One hand must drive a server blade into connectors that resist with 300 N, and draw it out again. Design the lever.

Datum: pivot axis (x right, y forward) and blade underside (z). It turns 60° on a 4.5 mm pin, between a floor at z 1 and a sheet at z 44. The front panel's face is at y 7 and its right end at x -6.1, where a wing with 1° of draft runs back to y -12. Openings in the bay wall start at x 8, from z 1 to 7 and z 39 to 44. Above z 45 there is no room.

A hand pushes up to 60 N at x -90, even if the blade jams. A 7 mm coil round the pin, z 6.5 to 21.3, pushes the lever open.

It carries a latch with a 1.6 mm thick tail at z 42.2, sliding 2.3 mm along x on 1.6 mm pins at (-87, 13.3) and (-53, 13.3). A 1.8 mm coil spring lies along its front edge at y 17.7.

Quantity: 10,000 yearly.

Claws at two heights, an arm and a latch guide make a shape that a casting gives in one piece. I use zinc: die-cast, drilled, tumbled and painted black. It pulls front to back with 1° of draft.

The claws reach 12.3 mm, 4.3 mm into the openings. A hand at 80 mm then needs 300 x 12.3 / 80 = 46 N.

In a jam the claws' tips see 60 x 90 / 12.3 = 440 N. The upper one is about 4.1 mm thick and 5 mm deep at its root. Alone it would bend at 440 x 6.1 / 17 = 158 MPa.

The arm runs in front of the panel, z 40 to 45. Near the pivot it is 10.2 mm deep, and 60 N stresses it to about 60 MPa. A post beside the coil joins it to the lower claw.

A nib at x -90 stops on the panel when shut; a heel meets the panel's end at 60°. The latch guide is 2.4 mm high and open to the rear, with a rib for the spring.

The part in CadQuery (millimetres):

```python
"""Lever."""

from math import radians, tan
import cadquery as cq

HEIGHT = 45
FRONT = 467
PANEL_T = 2
PANEL_END = 91.9
DRAFT = 1
PIVOT, PIVOT_D, SWING, ARM_BACK, ARM_Z, LATCH_Z = (98, 462), 4.5, 60, 7.4, 40, 42.2
NIB, HEEL = FRONT + PANEL_T - PIVOT[1], (PANEL_END - PIVOT[0] - 0.24, -8.9)  # where the lever meets the front panel, shut and open
HEEL_OPEN = (cq.Location((0, 0, 0), (0, 0, 1), SWING) * cq.Location((*HEEL, 0))).toTuple()[0][:2]
CLAW = [(-5.6, ARM_BACK), (-5.3, -1), (-3.7, -4), (0, -5.5), HEEL_OPEN, (5.5, -6.3), (12.3, -6.3), (12.3, 0.3), (10.8, 0.3), (9.3, -1.3),
        (6.2, -1.3), (5.5, 2.5), (2.4, 5.6), (1, ARM_BACK)]
CLAW_ZS = [(1.15, 6.5), (39.4, 43.85)]
POST = [(-5.6, ARM_BACK), (-5.6, 8.2), (-0.3, 13.6), (0.8, 13), *CLAW[:-4:-1], (5.3, -4), (3.9, -4), (3.7, 1.5), (-2.7, ARM_BACK)]
ARM = [(1, ARM_BACK), (0.8, 13), (-7, 17.6), (-56, 17.6), (-67, 26), (-93, 26), (-93.2, 20), (-90.3, 13), (-90.1, NIB), (-89, NIB), (-87, 10),
       (-61.5, 10), (-58.7, ARM_BACK)]
SLOT = [(-48.2, 15.8), (-62, 15.8), (-62.1, 19), (-95, 19)]
SLOT_H = 2.4
LATCH_PINS, LATCH_PIN_D, LATCH_PIN_L, LATCH_SPRING, LATCH_SPRING_AT = [(-87, 13.3), (-53, 13.3)], 1.6, 4, (0.25, 1.8, 11.5), (-82.5, 17.7)
TOOL_HOLE, TOOL_D = (LATCH_SPRING_AT[0] + LATCH_SPRING[2] - 1, LATCH_SPRING_AT[1]), 1.2  # a wire in it holds the spring back while the latch goes in


def prism(points):
    """A plan outline over the lever's full height."""
    return cq.Workplane("XY").polyline(points).close().extrude(HEIGHT)


def drafted(plan, z0, z1):
    """A plan prism between two heights, drafted both ways from the lever's parting."""
    lean = 20 * tan(radians(DRAFT))
    slab = (
        cq.Workplane("YZ")
        .polyline([(ARM_BACK, z0), (ARM_BACK + 20, z0 + lean), (ARM_BACK + 20, z1 - lean), (ARM_BACK, z1), (ARM_BACK - 20, z1 - lean), (ARM_BACK - 20, z0 + lean)])
        .close()
        .extrude(110, both=True)
    )
    return slab.intersect(plan)


def latch_slot():
    """The guide in the arm's end, open to the rear, with the rib on which the spring stands."""
    x, y = LATCH_SPRING_AT
    slot = drafted(prism([(SLOT[-1][0], NIB), (SLOT[0][0] + 0.3, NIB), *SLOT]), LATCH_Z - SLOT_H / 2, LATCH_Z + SLOT_H / 2)
    rib = cq.Workplane("XY", origin=(x - 1.5, y - 1.1, 0)).box(1.5, SLOT[-1][1] - (y - 1.1), HEIGHT, centered=False)
    return slot.cut(rib)


drilled = True

claw = (
    prism(CLAW)
    .edges("|Z").filter(lambda e: e.Center().x > 9.5 and e.Center().y < -5).fillet(2)
    .edges("|Z").filter(lambda e: e.Center().x > 6 and e.Center().y > -2).fillet(0.7)
)

gusset = (
    cq.Workplane(cq.Plane(origin=(0, ARM_BACK, ARM_Z), xDir=(1, 0, 0), normal=(0, 1, 0)))
    .polyline([(-7, -1), (0.5, -1), (0.5, 7.5)])
    .close()
    .extrude(11, taper=DRAFT)
    .intersect(prism(ARM))
)

# sunk field for the name
plate = (
    cq.Workplane("XZ", origin=(0, ARM_BACK, 0))
    .polyline([(-4.5, 2.5), (-1, 2.5), (-1, 22), (-4.5, 26.5)])
    .close()
    .extrude(-10)
    .cut(prism(POST).translate((0, -0.4, 0)))
)

lever = drafted(prism(ARM), ARM_Z, HEIGHT).union(drafted(prism(POST), CLAW_ZS[0][0], CLAW_ZS[1][1]))
for z0, z1 in CLAW_ZS:
    lever = lever.union(drafted(claw, z0, z1))
lever = lever.union(gusset).cut(plate).cut(latch_slot())

if drilled:
    for z0, z1 in CLAW_ZS:
        lever = lever.cut(cq.Workplane("XY", origin=(0, 0, z0)).circle(PIVOT_D / 2 + 0.05).extrude(z1 - z0))
    # across the guide, blind in its roof
    lever = lever.cut(cq.Workplane("XY", origin=(0, 0, ARM_Z)).pushPoints(LATCH_PINS).circle(LATCH_PIN_D / 2).extrude(LATCH_PIN_L + 0.1))
    lever = lever.cut(cq.Workplane("XY", origin=(*TOOL_HOLE, ARM_Z)).circle(TOOL_D / 2).extrude(LATCH_Z - ARM_Z))

result = lever
```
